- Gives a self-centring thumbwheel its second, clearly stiffer stage, the same in both directions.
- Datum: wheel axis on the fixed top face; z up.
- Sits round a fixed boss of 8.8 diameter. Fixed posts leave a radius of 6 free round it; two magnet bosses that turn with the wheel leave only about 5.6. Height free: z 0 to 2.35.
- A fixed shoulder at radius 6.2 to 7.5 holds the spring at rest. Its two sides lie 0.3 inside radial lines at ±20°.
- The wheel's own block, radius 7.8 outward, reaches the spring after 8° of turn and pushes one side on to 25°. The wheel's rim begins at radius 9.8.
- Torque wanted: at least 20 N mm at first contact, at most 45 N mm at 25°.
- 10,000 a year.

A step in force needs preload: the spring must already push hard when the wheel first touches it. A torsion spring with two arms astride the fixed shoulder does that in both directions with one piece of wire.

The wire is 0.7 mm stainless spring steel. In place the coil has a mean diameter of 10 mm and 2.06 turns; before fitting, about 10.6 mm and 1.94 turns. Fitted, it stacks to 2.2 mm, inside the height. The rate is about 0.6 N mm per degree. Wound 42° on fitting, it starts at 25 N mm; 17° further, at the wheel's end, it gives 36 N mm. Bending stress is then 32 x 36 / (π x 0.7³), about 1,070 MPa, which hard spring wire this thin can bear.

Opening the arms tightens the coil. Its inside shrinks from 9.3 to about 9.1 mm, still clear of the 8.8 mm boss. The arms turn outward on 1 mm bends and end at radius 9.6, so they cross both the shoulder and the wheel's block.

CAD program (build123d, mm):

```python
"""Stop spring, drawn as fitted. The origin is on the wheel's axis, level with the middle of the lower arm's wire: 0.4 above the fixed top face."""

from math import asin, cos, degrees, radians
from build123d import *

COILS = {"Wheel spring": (0.5, 2.95, 50), "Stop spring": (0.7, 0.4, 42)}  # wire, height of the lower arm, degrees of preload
COIL_R, COIL_GAP, ARM_BEND, ARM_R, ARM_ANGLE, ARM_ROOM = 5, 0.05, 1, 9.6, 20, 0.3
ARM_LEAD = degrees(asin(ARM_BEND / (COIL_R + ARM_BEND)))
STOP_R = 7.8


def winding(name):
    """A torsion spring's wire, pitch and angle of its coils, and the angle at which its arms lie on the blocks."""
    wire = COILS[name][0]
    arms = ARM_ANGLE + degrees((wire / 2 - ARM_ROOM) / STOP_R)
    return wire, wire + COIL_GAP, 720 + 2 * (arms - ARM_LEAD), arms


name = "Stop spring"

d, pitch, angle, _ = winding(name)
with BuildPart() as spring:
    with BuildLine() as path:
        coil = Helix(pitch, pitch * angle / 360, COIL_R)
        for end, way in ((0, -1), (1, 1)):
            at, heading = coil @ end, coil % end * way
            outward = Vector(at.X, at.Y).normalized()
            with BuildLine(Plane(at, heading, heading.cross(outward))):
                knee = JernArc((0, 0), (1, 0), ARM_BEND, 90 - ARM_LEAD)
                PolarLine(knee @ 1, ARM_R - (COIL_R + ARM_BEND) * cos(radians(ARM_LEAD)), 90 - ARM_LEAD)
    wire = path.wire()
    with BuildSketch(Plane(wire @ 0, z_dir=wire % 0)):
        Circle(d / 2)
    sweep(path=wire)

result = spring.part
```
